One channel of a pipette, 9 mm from the next, needs a body that joins a tip fitting to a piston; heights count from the fitting's flange. From below come an M4 × 0.75 thread 8 mm long and a 2.2 mm nipple to 9.6 mm with a 2 × 0.6 mm O-ring; from above, a 2.5 mm piston sinks to 9.9 mm through a rubber seal with a 5.3 mm heel and a 1.7 mm skirt, shut in by a 5 × 1.2 mm plug whose flange rests at 30.4 mm. A shell rib with a 6.4 mm hole, its top at 8 mm, carries a spring (7.4 mm inside, 12 mm free, 0.74 N/mm) that must hold the channel up with about 3 N, a boss that tapers from 6.5 mm to 6.3 mm at its foot passes 7.1 mm from the axis and comes down to 20.3 mm, tips push up with 10 N and pull down with 9 N, steam reaches 121 °C, and 40,000 are needed a year.

The seal runs on the piston, so the chamber only has to clear it. It widens from 2.7 to 3.0 mm, which gives the mould its draft, and begins at 9.9 mm, right where the piston stops, to keep the trapped air small. PEI holds its size and stiffness in 121 °C steam.

The socket is threaded to 8.2 mm. A plain 3.15 mm pocket then squeezes the O-ring round the nipple. At the top, a 5.1 mm gland grips the seal's heel, with a 4.3 mm relief below it, wider than the chamber, where the skirt can flex.

A flange at 15.5 mm compresses the spring to 7.5 mm: 4.5 × 0.74 = 3.3 N. It is 8.8 mm wide, so neighbouring flanges, 0.2 mm apart, keep each other from turning. The body under it fits inside the spring, and above it passes the boss with about 0.3 mm to spare.

When a tip is pulled off, the channel sinks 0.3 mm and a step lands on the rib, so the spring need not hold the full 9 N.

The model, in build123d:

```python
"""Cylinder. A threaded socket for the fitting, the piston's chamber, and a gland for its seal. A spring under the flange takes up its end play"""

from build123d import *

UP = (Align.CENTER, Align.CENTER, Align.MIN)
PITCH = 9
RIB_T = 1.8
CYLINDER_RIB = 19.2
SOCKET_D = 4
SOCKET_L = 8
NIPPLE_D = 2.2
POCKET_D, POCKET_Z = 3.15, (SOCKET_L + 0.2, SOCKET_L + 1.05)  # the ring's plain gland, beyond the thread and inside its crests
CYLINDER_Z, CYLINDER_L, CYLINDER_D, FLANGE_Z = 13, 30.4, 6.25, 28.5
GLAND_D = 5.1
GLAND_L = 1.2
PLUG_L = 1.2
GLAND_Z = CYLINDER_L - PLUG_L - GLAND_L
SKIRT_L = 1.7


def revolved(*outline):
    """A body of revolution about Z from (radius, z) corners."""
    with BuildPart() as body:
        with BuildSketch(Plane.XZ):
            Polygon(*outline, align=None)
        revolve(axis=Axis.Z)
    return body.part


r, flange, (socket, floor), port = CYLINDER_D / 2, FLANGE_Z - CYLINDER_Z, POCKET_Z, NIPPLE_D / 2 + 0.05
step = CYLINDER_RIB + RIB_T + 0.3 - CYLINDER_Z  # lands on the rib when a tip is stripped
with BuildPart() as part:
    with Locations((0, 0, flange)):
        Box(PITCH - 0.2, 7.5, 1.6, align=UP)
    add(revolved((0, 0), (r - 0.08, 0), (r, step), (3.53, step), (3.6, flange), (3.68, flange + 1.6), (3.56, CYLINDER_L), (0, CYLINDER_L)))
    add(revolved((0, 0), (SOCKET_D / 2, 0), (SOCKET_D / 2, socket), (POCKET_D / 2, socket), (POCKET_D / 2, floor), (port, floor), (port, floor + 0.55), (1.35, floor + 0.85),
                 (1.51, GLAND_Z - SKIRT_L - 0.7), (2.15, GLAND_Z - SKIRT_L - 0.2), (2.22, GLAND_Z), (GLAND_D / 2, GLAND_Z), (GLAND_D / 2, CYLINDER_L), (0, CYLINDER_L)), mode=Mode.SUBTRACT)

result = part.part
```
